On a palletizing robot, a levelling rod needs a fixed pivot on the turret. This bracket carries it. Datum: centre of the screw pattern on the turret's vertical pad; x to the rear, z up, y out from the pad.

- Pad: six M8 threads, 16 mm deep, at x = −21, 0, 21 and z = ±9. Two 6 mm locating pins at x = ±10.5, z = 0 stand out 7 mm; the one at x = 10.5 is a diamond pin, relieved along x.
- Pad's edges: x = ±33, top at z = 21. Below z = −23 the turret stands out up to 8 mm past the pad's face.
- Pivot: a 15 mm pin along y at x = 65, z = 143, held by a nut over a 22 mm grip.
- The rod's eye begins at y = 49 and is 24 mm wide; leave 2 mm beside it.
- Work load: 1.8 kN either way along the rod, which leans from 30° back to 70° forward.
- In a crash: 6.7 kN. The bracket may then shift, but must not break.
- Indoors, dust and splashes. 300 a year.

The pivot stands 143 mm above the screws' centre and well outside the pad, so the bracket has to step outward as it rises. That shape suits a sand casting. Ductile iron takes the crash load without cracking.

The foot is broad and 25 mm thick under the screw heads. Above it the horn leans out to a 22 mm thick eye, whose outer face lies at y = 47. The rod pulls 25 mm outside the eye's middle, so the neck bends sideways. It is about 50 × 19 mm there: 6.7 kN × 25.5 mm / 3,000 mm³ gives about 60 MPa. A forward pull adds up to 50 MPa.

In work, with the rod 70° forward, 1.8 kN acts 157 mm from the pattern's centre and twists the joint by 280 N m. Six M8 screws of class 12.9 at about 25 kN each hold some 330 N m by friction. A crash exceeds that, and the horn may slip.

Two reamed 6 mm holes, 9 mm deep, set the horn's place.

The part in build123d (millimetres):

```python
"""Rear horn. The axes point as in the brief, but the origin lies on the robot's waist axis at floor height: the brief's datum is at x = -3, y = 78, z = 306."""

import functools
import math
from types import SimpleNamespace as Sizes
from build123d import *

SHOULDER_X, SHOULDER_Z = -168, 360
REAR_ARM = (230, 89)  # x, z from the robot's shoulder axis to the horn's pin
DRAFT = 1.5  # degrees
STOCK = 3  # on the cast face that meets the pad; the eye's faces have 2
BLEND = 2.5  # in cast corners
POINT = 140  # drills' point angle
PITCH = {3: 0.5, 4: 0.7, 5: 0.8, 6: 1, 8: 1.25, 10: 1.5, 12: 1.75}
CORE = {3: 2.5, 4: 3.3, 5: 4.2, 6: 5, 8: 6.8, 10: 8.5, 12: 10.2}
CLEAR = {3: 3.4, 4: 4.5, 5: 5.5, 6: 6.6, 8: 9, 10: 11, 12: 14}
SPOT = {8: 15, 10: 18}  # spot faces under their heads
DOWEL = 6
DOWEL_IN = 9
HORN_PAD_Y = 78
HORN_SCREWS, HORN_DOWELS = [(x, z) for x in (-24, -3, 18) for z in (297, 315)], [(-13.5, 306), (7.5, 306)]
EYE_D, EYE_THICK, PIN_D = 50, 22, 15
CRANK_Y = 114  # middle of the horn's eye
HORN_FOOT, HORN_BEND = (-34, 92, 286, 377), (335, 383)  # x from, x to, bottom, top; heights between which it steps outward
HORN_SEAT_Y = 103
NEAR = (0, -1, 0)
FAR = (0, 1, 0)
REAR = (1, 0, 0)


def at_y(points, y):
    return [(x, y, z) for x, z in points]


def side(y, x=0, z=0):
    """An upright plane at y; a sketch on it is in x and z, and its normal points to -y, toward the turret."""
    return Plane((x, y, z), x_dir=REAR, z_dir=NEAR)


def along_y(x=0, z=0):
    """A plane whose heights are y."""
    return Plane((x, 0, z), x_dir=REAR, z_dir=FAR)


def outline(corners):
    """A face through corners (x, y) or (x, y, radius)."""
    with BuildSketch() as sketch:
        Polygon(*[c[:2] for c in corners], align=None)
        for x, y, radius in [c for c in corners if len(c) > 2]:
            fillet(sketch.vertices().sort_by_distance((x, y, 0))[0], radius)
    face = sketch.sketch.face()
    return face if face.normal_at().Z > 0 else -face


def chamfered(profile):
    """The points of a profile (diameter, z), with a chamfer at each that has a third number."""
    points = []
    for k, (d, z, *size) in enumerate(profile):
        here = Vector(d / 2, z)
        for other in (profile[k - 1], profile[(k + 1) % len(profile)]) if size else ():
            p = here + (Vector(other[0] / 2, other[1]) - here).normalized() * size[0]
            points.append((round(2 * p.X, 4), round(p.Y, 4)))
        points += [] if size else [(d, z)]
    return points


def turned(profile, plane=Plane.XY):
    """A solid of revolution about the plane's normal."""
    section_plane = Plane(plane.origin, x_dir=plane.x_dir, z_dir=-plane.y_dir)
    with BuildPart() as solid:
        with BuildSketch(section_plane):
            Polygon(*[(d / 2, z) for d, z in chamfered(profile)], align=None)
        revolve(axis=Axis(plane.origin, plane.z_dir))
    return solid.part


def drafted(face, plane, above, below=0, edge=0):
    """An outline on a parting plane, drawn out to both sides with draft; edge rounds its far ends."""
    with BuildPart() as solid:
        for way, length in ((1, above), (-1, below)):
            if length:
                extrude(plane * (face if way > 0 else -face), length, taper=DRAFT)
        ends = [f for f in solid.faces().filter_by(plane) if abs(plane.to_local_coords(f.center()).Z) > 0.01]
        if edge:
            fillet([e for f in ends for e in f.edges()], edge)
    return solid.part


def boss(d, y0, y1, parting, x=0, z=0, edge=2):
    """A cast round boss along y, widest at the parting."""
    slope = 2 * math.tan(math.radians(DRAFT))
    widest = min(max(parting, y0), y1)
    heights = sorted({y0, widest, y1})
    with BuildPart() as solid:
        add(turned([(0, y0), *[(d - slope * abs(y - widest), y) for y in heights], (0, y1)], along_y(x, z)))
        if edge:
            fillet([e for e in solid.edges().filter_by(GeomType.CIRCLE) if abs(e.center().Y - widest) > 0.01], edge)
    return solid.part


def holes(kind, points, way, d, depth, through=False, lead=0, above=0):
    """A group of like holes. kind: drilled, tapped, reamed, spot (flat floor) or seat (a bore); above clears the stock over the mouth."""
    return Sizes(kind=kind, points=points, way=way, d=d, depth=depth, through=through, lead=lead, above=above)


def drilled(points, way, d, depth, through=True, above=0):
    return holes("drilled", points, way, d, depth, through, above=above)


def reamed(points, way, d, depth, through=False):
    return holes("reamed", points, way, d, depth, through, lead=0.4)


def spot(points, way, d, above):
    return holes("spot", points, way, d, 0, above=above)


def drill_depth(h):
    """How deep the drill of a hole goes at its full diameter."""
    if h.through is True:
        return h.depth + 1
    return h.through or h.depth + {"tapped": 2 * PITCH.get(h.d, 0), "reamed": 1}.get(h.kind, 0)


def drill_size(h):
    return CORE[h.d] if h.kind == "tapped" else h.d - 0.2 if h.kind == "reamed" else h.d


def cut(*groups):
    """Takes groups of holes out of the part being built."""
    tools = []
    for h in groups:
        mouth = [(0, -h.above), (h.d + 2 * h.lead, -h.above), *[(h.d + 2 * h.lead, 0)] * bool(h.above and h.lead), *[(h.d, h.lead)] * bool(h.lead)]
        if h.through is True or h.kind in ("spot", "seat"):
            floor = [(h.d, h.depth), (0, h.depth)]
        else:
            small, deep = drill_size(h), drill_depth(h)
            floor = [(h.d, h.depth), *[(small, h.depth), (small, deep)] * (deep > h.depth), (0, deep + small / 2 / math.tan(math.radians(POINT / 2)))]
        tool = turned(mouth + floor)
        tools += [Plane(p, z_dir=h.way) * tool for p in h.points]
    add(tools, mode=Mode.SUBTRACT)


HORN_PIN = (SHOULDER_X + REAR_ARM[0], SHOULDER_Z + REAR_ARM[1])
HORN_PARTING = CRANK_Y - EYE_THICK / 2 + 3
REAR_HORN_HOLES = {
    "pin": reamed(at_y([HORN_PIN], CRANK_Y - EYE_THICK / 2), FAR, PIN_D, EYE_THICK, through=True),
    "screw head": spot(at_y(HORN_SCREWS, HORN_SEAT_Y), NEAR, SPOT[8], 12),
    "screw": drilled(at_y(HORN_SCREWS, HORN_PAD_Y), FAR, CLEAR[8], HORN_SEAT_Y - HORN_PAD_Y),
    "dowel": reamed(at_y(HORN_DOWELS, HORN_PAD_Y), FAR, DOWEL, DOWEL_IN),
}


@functools.cache
def rear_horn_outside():
    x0, x1, z0, z1 = HORN_FOOT
    x, z = HORN_PIN
    near, far = CRANK_Y - EYE_THICK / 2, CRANK_Y + EYE_THICK / 2
    shape = [(x0, z0, 5), (x1 - 30, z0, 20), (x1 + 2, z0 + 40, 20), (x + 21, z), (x - 21, z), (x - 23, z1 + 2, 12), (-8, z1 - 4, 22), (-17, 331, 10), (x0, 326, 5)]
    with BuildPart() as horn:
        add(drafted(outline(shape), side(HORN_PARTING), HORN_PARTING - HORN_PAD_Y + STOCK, far - HORN_PARTING))
        with BuildSketch(Plane.YZ):  # the step outward from the pad to the eye
            add(outline([(HORN_PAD_Y - STOCK, 270), (HORN_PARTING + 3, 270), (HORN_PARTING + 3, HORN_BEND[0] - 5, 20), (far - 2, HORN_BEND[1], 20), (far - 2, 490), (near + 1, 490), (near + 1, HORN_BEND[1], 8), (HORN_PAD_Y - STOCK, HORN_BEND[0] - 5)]))
        extrude(amount=120, both=True, mode=Mode.INTERSECT)
        add(boss(EYE_D, near - 2, far + 2, HORN_PARTING, x, z, edge=0))
        fillet(horn.edges(Select.NEW), BLEND)
    return horn.part


@functools.cache
def make_rear_horn():
    with BuildPart() as horn:
        add(rear_horn_outside())
        split(bisect_by=side(HORN_PAD_Y), keep=Keep.BOTTOM)
        split(bisect_by=side(CRANK_Y + EYE_THICK / 2))
        cut(spot(at_y([HORN_PIN], CRANK_Y - EYE_THICK / 2), FAR, EYE_D + 2, STOCK), *REAR_HORN_HOLES.values())
    return horn.part


result = make_rear_horn()
```
